Two of these wheels sit at the ends of the drum in a hand cable puller, so we need 100,000 a year. They take the lever's push, hold the load between strokes and keep the rope on the drum.

From the axle: the barrel's end is a 22 mm square with its corners on a 28 mm circle. Beside the barrel's shoulder there is 5.5 mm of axial room. The rope heaps up to a radius of 35.4 mm, and the wheel must stand above it. A fixed cover lies 50.5 mm from the axle. Two pawls, pivoted 64 and 68 mm from the axle, can reach in to a radius of 33 mm; load should pull them in, not throw them out.

Worst torque is 322 N m, and it may all fall on one tooth. One tooth of rotation must release no more than 20 mm of rope at a radius of 32.9 mm. Grease, grit and rain are normal.

Twenty millimetres of rope at 32.9 mm is 35 degrees, so eleven teeth would be the least. Sixteen give 22.5 degrees and 12.9 mm.

The tips are at a radius of 40 mm, above the rope, and the roots at 33.5, within the pawls' reach. Each face is hooked: its root lies 1.4 degrees behind its tip, so load draws a pawl inward. The back slopes gently to lift the pawl over.

At mid-face 322 N m is 8.8 kN. If one tooth takes it all, the flat of the face, of which either pawl covers only about 3.3 × 5 mm, sees some 530 MPa. The root, about 9.4 × 5 mm, sees 187 MPa in shear. So the wheel is blanked from 5 mm C45 and hardened to 45 HRC, with a 1.2 mm radius at the foot of the face. It is zinc plated, then baked, because steel this hard can turn brittle in plating. The square hole has 0.2 mm of play on the barrel.

The part in CadQuery (millimetres):

```python
"""Ratchet wheel."""

from math import cos, radians, sin, tan
import cadquery as cq

TEETH, TIP_R, ROOT_R, WHEEL_T = 16, 40, 33.5, 5
TOOTH = [(ROOT_R, 1.4, 1.2), (TIP_R, 0, 1), (TIP_R, 4, 3), (33.8, 17.5, 6)]  # (r, angle, corner radius); the face is hooked, and draws the pawls in
TOOTH_PITCH = 360 / TEETH
BARREL_END_D = 28
BARREL_AF = 22
BARREL_KEY = (BARREL_END_D, BARREL_AF, BARREL_AF)
KEY_PLAY = 0.2


def polar(r, angle, at=(0, 0)):
    return at[0] + r * cos(radians(angle)), at[1] + r * sin(radians(angle))


def outline(corners):
    """The closed wire through corners (x, y, radius)."""
    path = cq.Workplane("XY")
    for i, (x, y, radius) in enumerate(corners):
        corner = cq.Vector(x, y)
        back = (cq.Vector(*corners[i - 1][:2]) - corner).normalized()
        ahead = (cq.Vector(*corners[(i + 1) % len(corners)][:2]) - corner).normalized()
        half = back.getAngle(ahead) / 2
        start = corner + back * (radius / tan(half))
        middle = corner + (back + ahead).normalized() * (radius / sin(half) - radius)
        end = corner + ahead * (radius / tan(half))
        path = path.lineTo(start.x, start.y) if i else path.moveTo(start.x, start.y)
        path = path.threePointArc((middle.x, middle.y), (end.x, end.y))
    return path.close()


def flatted(key, height, larger=0):
    """A round bar with flats; key is its diameter and its widths along x and y."""
    d, x, y = (size + larger for size in key)
    flats = cq.Workplane("XY").rect(x, y).extrude(height)
    return cq.Workplane("XY").circle(d / 2).extrude(height).intersect(flats)


wheel = (
    outline([(*polar(r, k * TOOTH_PITCH + a), corner) for k in range(TEETH) for r, a, corner in TOOTH])
    .extrude(WHEEL_T)
    .cut(flatted(BARREL_KEY, WHEEL_T, KEY_PLAY))
)

result = wheel
```
